Job: the plain pivot on the undriven side of a tilting welding head. It carries weight only; the tilt drive is at the other end.

The housing offers a faced seat with a 25 mm hole through the 11 mm of steel behind it. Call that seat zero. A fixed bronze bush, 30 mm bore, starts 4 mm outward and ends at 24 mm. Its inner end is a flange 46 mm across, and the head is located sideways against it. Nothing attaches to the pivot's outer end.

The worst load is 700 N radially at the middle of the bush, with the table flat and fully laden. The head turns 90 degrees by handwheel, a few times a day. The bush stands in a bolted frame, so allow for slight misalignment. The pivot never has to come out in service. 300 a year.

With no torque to pass and no need to dismantle, this pivot can be a simple turned pin that presses in. I use S355 bar.

The spigot is 25.04 mm for the 25 mm hole, an interference of about 0.04 mm, and 11 mm long to fill the plate. A 42 mm collar stops it on the faced seat. The collar is 4 mm thick, so its outer face meets the bush's flange and locates the head sideways. Any sideways push then drives the pin further onto its seat, not out of it.

The journal is 29.9 mm, which leaves 0.1 mm of play for the bolted frame's alignment, and it runs 0.5 mm past the bush so the whole bore is used. Pressure there is 700 / (30 × 20) = 1.2 MPa. At the spigot's root, 700 N × 14 mm = 9.8 N m gives 6 MPa, so diameter follows the bush and not strength. Both ends are chamfered for assembly.

The part in FreeCAD (millimetres):

```python
"""Far trunnion."""

import FreeCAD as App
import Part
from FreeCAD import Vector

LEAD_IN = 0.5  # chamfer on bores, spigots and shaft ends
SLIP = 0.02  # play of a keyed or piloted fit, off the shaft
BUSH_OVER = 0.04
SIDE_Y = 147
SIDE_T = 4
JOURNAL = 30
PIVOT_COLLAR_T = 4
PIVOT_T = 12
PIVOT_RUN = 0.1
DIAL_Y = SIDE_Y + SIDE_T + PIVOT_T + 0.5
HOUSING_FAR = 140
END_T = 12
TRUNNION_COLLAR = 42
TRUNNION_SPIGOT = 25
END_FLAT = 1


def turned(profile):
    """A solid of revolution about z, from (diameter, z) corners."""
    points = [Vector(d / 2, 0, z) for d, z in profile]
    face = Part.Face(Part.makePolygon(points + points[:1]))
    return face.revolve(Vector(0, 0, 0), Vector(0, 0, 1), 360)


def shaft_end(d, z, way):
    """Two corners that chamfer a shaft's end at z; way is +1 at the top."""
    return [(d, z - way * LEAD_IN), (d - 2 * LEAD_IN, z)][::way]


FAR_SEAT = HOUSING_FAR - END_FLAT
SPIGOT_L = END_T - END_FLAT


def trunnion_profile(spigot, collar_d, collar, length, seat=0):
    """z = 0 lies on the housing's faced seat, with the journal toward +z; a seat length would add a step between collar and journal, and this pivot has none."""
    step = [(JOURNAL - SLIP, collar), (JOURNAL - SLIP, collar + seat - LEAD_IN)] if seat else []
    return [(0, -SPIGOT_L), *shaft_end(spigot, -SPIGOT_L, -1), (spigot, 0), (collar_d, 0), *shaft_end(collar_d, collar, 1),
            *step, (JOURNAL - PIVOT_RUN, collar + seat), *shaft_end(JOURNAL - PIVOT_RUN, length, 1), (0, length)]


FAR_TRUNNION_PROFILE = trunnion_profile(TRUNNION_SPIGOT + BUSH_OVER, TRUNNION_COLLAR, SIDE_Y - PIVOT_COLLAR_T - FAR_SEAT, DIAL_Y - FAR_SEAT)

result = turned(FAR_TRUNNION_PROFILE)
Part.show(result)
```
